Between the battery bay and the payload bay of a 32 kg survey drone stands a cross frame that ties floor, deck and side beams to the skin. Heights are from the ground, widths from the centre plane. The skin's inside is about 122 mm in half width, from 241 to 493 mm high, and narrows slightly forward. The battery floor, 3 mm thick with its top at 282, ends here in 16 mm tabs at ±40. The 3 mm deck, underside at 404, has 16 mm tabs at ±35 and ±95. Two 3 mm webs at ±70 have 16 mm tabs centred at 424. Side beams 4 mm thick at ±79.5 continue through above the deck, and are lowered in from above. Battery plugs of 34 x 16 mm pass at ±34, 420 high; a hatch catch has an 8 x 6 mm tenon at 459. Thin leads pass on the right at 102, 376 high. The batteries put about 30 N on it at rest, and several times that at touchdown. Yearly need: 240.

Nearly everything this frame does is to hold other flat pieces in the right place, so I cut it from 3 mm birch aircraft plywood by laser and varnish it. The slots then set the whole core square without a jig. Each has 0.2 mm of play for glue.

The side beams carry the bending past this station and must not be cut. Their slots are therefore open at the top, down to the deck's upper face, and the beams drop in. The plug openings are 1 mm larger than the plugs, plus the same play.

A laser cuts square edges but the fuselage tapers. I take the outline at the narrower, forward face, 1.23 mm inside the outer skin, so the frame goes in and glue fills the rest.

A 128 x 96 mm window takes out wood between floor and deck that no joint uses. Two upright windows of 18 x 70 mm stand at the sides, the right one for the leads, and a low one lightens the foot.

CAD program (build123d, mm):

```python
"""Main frame."""

import math
from bisect import bisect
from collections import namedtuple
from build123d import *

PLY = 3  # frames and ribs
BOND = 0.13  # glue line under a formed skin
PLAY = 0.2  # of tabs in slots and tubes in holes
HULL = [
    (-815, 34, 288, 356, 322, 2, 2),
    (-765, 62, 271, 383, 322, 2.1, 2.1),
    (-690, 88, 258, 415, 326, 2.1, 2.2),
    (-560, 110, 245, 461, 336, 2.2, 2.3),
    (-430, 121, 240, 488, 350, 2.3, 2.4),
    (-320, 125, 240, 497, 360, 2.5, 2.5),
    (-200, 127, 242, 497, 366, 2.6, 2.5),
    (0, 128, 248, 486, 370, 2.6, 2.5),
    (150, 124, 256, 470, 370, 2.6, 2.5),
    (300, 108, 263, 452, 368, 2.5, 2.4),
    (460, 85, 269, 434, 362, 2.4, 2.3),
    (625, 65, 276, 414, 350, 2.3, 2.2),
    (810, 49, 285, 386, 335, 2.1, 2.1),
    (1000, 32, 288, 352, 320, 2, 2),
]
HULL_WALL = 1.1
KEEL_DRAFT = 2  # the halves meet in a shallow ridge
Hatch = namedtuple("Hatch", "y z slope length corner locks skirt")
BATTERY_HATCH = Hatch(-699, 375, 15, 344, 14, (35, 316), 7)
REAR_HATCH = Hatch(222, 449, -6.5, 222, 0, (14, 208), 5)
NOSE_FRAME_Y = -716
MAIN_FRAME_Y = -364.5
TRAY_FRAME_Y = (214, 452)
DECK_Z, WEB_X, FLOOR_Z = 404, 70, 282
CHEEK_X = 79.5
CHEEK_THICK = 4
TAB = 16
CUP_FLOOR = 3.9
BOARD_THICK = 1.6
SPACER = 6
PACK_PLUG = (34, 16)
BATTERY_PLUG_X, BATTERY_PLUG_Z = 34, DECK_Z + SPACER + BOARD_THICK + PACK_PLUG[1] / 2


def point(place, x=0, y=0, z=0):
    return (place * Pos(x, y, z)).position


def spline(points):
    return Edge.make_spline(points, parameters=list(range(len(points))))


def smooth(rows, at):
    """The values between rows, on curves that pass through them and never overshoot."""
    k = min(max(bisect([r[0] for r in rows], at) - 1, 0), len(rows) - 2)
    rate = lambda i, c: (rows[i + 1][c] - rows[i][c]) / (rows[i + 1][0] - rows[i][0])

    def slope(i, c):
        if i in (0, len(rows) - 1):
            end, inner = (0, 1) if i == 0 else (i - 1, i - 2)
            return rate(end, c) + (rate(end, c) - rate(inner, c)) * 0.4
        p, q = rate(i - 1, c), rate(i, c)
        return 2 * p * q / (p + q) if p * q > 0 else 0

    h = rows[k + 1][0] - rows[k][0]
    t = (at - rows[k][0]) / h
    return [(1 + 2 * t) * (1 - t) ** 2 * rows[k][c] + t * (1 - t) ** 2 * h * slope(k, c) + t * t * (3 - 2 * t) * rows[k + 1][c] + t * t * (t - 1) * h * slope(k + 1, c) for c in range(1, len(rows[0]))]


def hull_point(y, turn):
    """The skin at y, turn degrees round from the spine."""
    half, belly, spine, mid, above, below = smooth(HULL, y)
    s, c = math.sin(math.radians(turn)), math.cos(math.radians(turn))
    high, power = (spine - mid, above) if c > 0 else (belly - mid, below)
    r = (abs(s) ** power + abs(c) ** power) ** (-1 / power)
    lean = math.tan(math.radians(KEEL_DRAFT)) * half * abs(s) * c * c * math.copysign(1, c)
    return Vector(half * r * s, y, mid + high * r * abs(c) - lean)


def hull_normal(y, turn):
    a, b = max(turn - 0.5, 0), min(turn + 0.5, 180)
    return (hull_point(y, b) - hull_point(y, a)).cross(hull_point(y + 1, turn) - hull_point(y - 1, turn)).normalized()


def hull_side(y, inset=0.0, count=20):
    """The left half of the section at y, from spine to belly, inset square to the skin."""
    points = []
    for k in range(count + 1):
        turn = 180 * k / count
        p, n = hull_point(y, turn), hull_normal(y, turn)
        flat = Vector(n.X if 0 < k < count else 0, 0, n.Z)
        points.append(p - flat * (inset / flat.length**2))
    return points


def hull_outline(y, inset):
    left = hull_side(y, inset)
    return Wire([spline(left), spline([Vector(-p.X, p.Y, p.Z) for p in left[::-1]])])


def hatch_place(hatch):
    return Pos(0, hatch.y, hatch.z) * Rot(hatch.slope, 0, 0)


def hatch_crown(hatch, along):
    """How high the spine stands over the side seam, so far along the hatch."""
    height = 0
    for _ in range(8):
        p = point(hatch_place(hatch), 0, along, height)
        height += smooth(HULL, p.Y)[2] - p.Z
    return height


SEAT = HULL_WALL + BOND  # from the outside of the fuselage to what is glued in it
HATCH_LOCKS = [hatch_place(BATTERY_HATCH) * Pos(0, at, hatch_crown(BATTERY_HATCH, at) - 13) for at in BATTERY_HATCH.locks]
HATCH_SCREWS = [hatch_place(REAR_HATCH) * Pos(0, at, hatch_crown(REAR_HATCH, at)) for at in REAR_HATCH.locks]
CATCHES = [(p * Pos(0, 0, -CUP_FLOOR), y) for p, y in zip(HATCH_LOCKS, (NOSE_FRAME_Y, MAIN_FRAME_Y))] + [(p * Pos(0, 0, -HULL_WALL - 0.3), y) for p, y in zip(HATCH_SCREWS, TRAY_FRAME_Y)]
CATCH_DROP = 16
TENON = (8, 6)
WEB_TABS = 432
FLOOR_TABS = 40
DECK_END_TABS = (35, 95)


def paired(*spots):
    return [(s * x, z) for x, z in spots for s in (1, -1)]


def frame(y, top=None, slots=(), holes=(), windows=(), inset=SEAT):
    """A plywood frame that fits the shell at y. slots, windows: x, z, width, height; holes: x, z, diameter."""
    narrow = y + PLY / 2 * (1 if y > -100 else -1)
    with BuildPart() as part:
        with BuildSketch(Plane.XZ):
            add(Plane.XZ.to_local_coords(Face(hull_outline(narrow, inset))).translate((0, 0, narrow)))
            if top:
                with Locations((0, top)):
                    Rectangle(300, 200, align=(Align.CENTER, Align.MIN), mode=Mode.SUBTRACT)
            for x, z, width, height in slots:
                with Locations((x, z)):
                    Rectangle(width + PLAY, height + PLAY, mode=Mode.SUBTRACT)
            for x, z, diameter in holes:
                with Locations((x, z)):
                    Circle(diameter / 2, mode=Mode.SUBTRACT)
            for x, z, width, height in windows:
                with Locations((x, z)):
                    RectangleRounded(width, height, 0.4 * min(width, height), mode=Mode.SUBTRACT)
        extrude(amount=PLY / 2, both=True)
    return part.part


def each(spots, *size):
    return [(*spot, *size) for spot in paired(*spots)]


def catch_slot(k):
    return 0, CATCHES[k][0].position.Z - CATCH_DROP, *TENON


FLOOR_SLOTS = each([(FLOOR_TABS, FLOOR_Z - PLY / 2)], TAB, PLY)
CHEEK_WAYS = each([(CHEEK_X, DECK_Z + PLY + 50)], CHEEK_THICK, 100)  # open at the top
DECK_SLOTS = each([(x, DECK_Z + PLY / 2) for x in DECK_END_TABS], TAB, PLY) + each([(WEB_X, WEB_TABS - 8)], PLY, TAB)

plugs = each([(BATTERY_PLUG_X, BATTERY_PLUG_Z)], PACK_PLUG[0] + 1, PACK_PLUG[1] + 1)

result = frame(MAIN_FRAME_Y, None, [*FLOOR_SLOTS, *CHEEK_WAYS, *DECK_SLOTS, *plugs, catch_slot(1)], [], [(0, 342, 128, 96), (0, 260, 70, 16), *each([(102, 350)], 18, 70)])
```
